Two of these tell the mower that it's raining: a drop bridges them, and the controller sees a small current at 3.3 V.

They stand 8 mm apart in a cup of 10 x 17 mm in the top cover. Taking the cup's floor as datum, each goes into a 2.9 mm hole through a plastic post that ends 10 mm down. Below that, a push-on sleeve for a 3 mm pin connects the lead and needs at least 5 mm of length. There is 30 mm free under the floor.

They stay wet for hours, and people will wipe leaves off them. We need 200,000 a year.

Plating would wear off in the wet and change the reading, so the pin is solid 304 stainless. At 200,000 a year it is headed from wire in one blow, with no turning and almost no waste.

The shank is 3 mm thick and presses into the 2.9 mm hole. It reaches 16 mm down, which leaves 6 mm under the post for the lead's sleeve, and its end is chamfered to find both hole and sleeve.

The head is 5.2 mm across and 1.4 mm high. It stops the pin at the cup's floor and covers the hole's mouth. It also brings the two electrodes within 8 - 5.2 = 2.8 mm of each other, a gap that a single large drop can bridge. Its upper edge is bevelled, so a cloth doesn't catch.

CAD program (build123d, mm):

```python
"""Rain electrode."""

import math
from build123d import *

ELECTRODE = [(0, 1.4), (2.1, 1.4), (2.6, 0.9), (2.6, 0), (1.5, 0), (1.5, -15.6), (1.2, -16), (0, -16)]


def outline(corners, z=0, grow=0):
    """A closed wire of lines and arcs at height z, offset outward by grow."""
    points = [Vector(x, y, z) for x, y, _ in corners]
    hand = math.copysign(1, sum(a.cross(b).Z for a, b in zip(points, points[1:] + points[:1])))
    arcs = []
    for k, (p, (_, _, r)) in enumerate(zip(points, corners)):
        come, go = p - points[k - 1], points[(k + 1) % len(points)] - p
        a, b = come.normalized(), go.normalized()
        turn = math.atan2(a.cross(b).Z, a.dot(b))
        out = Vector(a.Y + b.Y, -a.X - b.X).normalized() * hand
        p, convex, lead = p + out * (grow / math.cos(turn / 2)), math.copysign(1, turn * hand), math.tan(abs(turn) / 2)
        r = max(min(r, 0.49 * min(come.length, go.length) / lead) + grow * convex, 0.3) if r else 0
        arcs.append((p - a * (r * lead), p - out * (convex * r * (1 / math.cos(turn / 2) - 1)), p + b * (r * lead)) if r else (p,))
    edges = []
    for here, following in zip(arcs, arcs[1:] + arcs[:1]):
        if len(here) > 1:
            edges.append(Edge.make_three_point_arc(*here))
        edges.append(Edge.make_line(here[-1], following[0]))
    return Wire(edges)


def turned(profile):
    """A solid of revolution about z from (r, z) or (r, z, radius) corners."""
    return Solid.revolve(Plane.XZ * Face(outline([(*p, 0)[:3] for p in profile])), 360, Axis.Z)


with BuildPart() as electrode:
    add(turned(ELECTRODE))

result = electrode.part
```
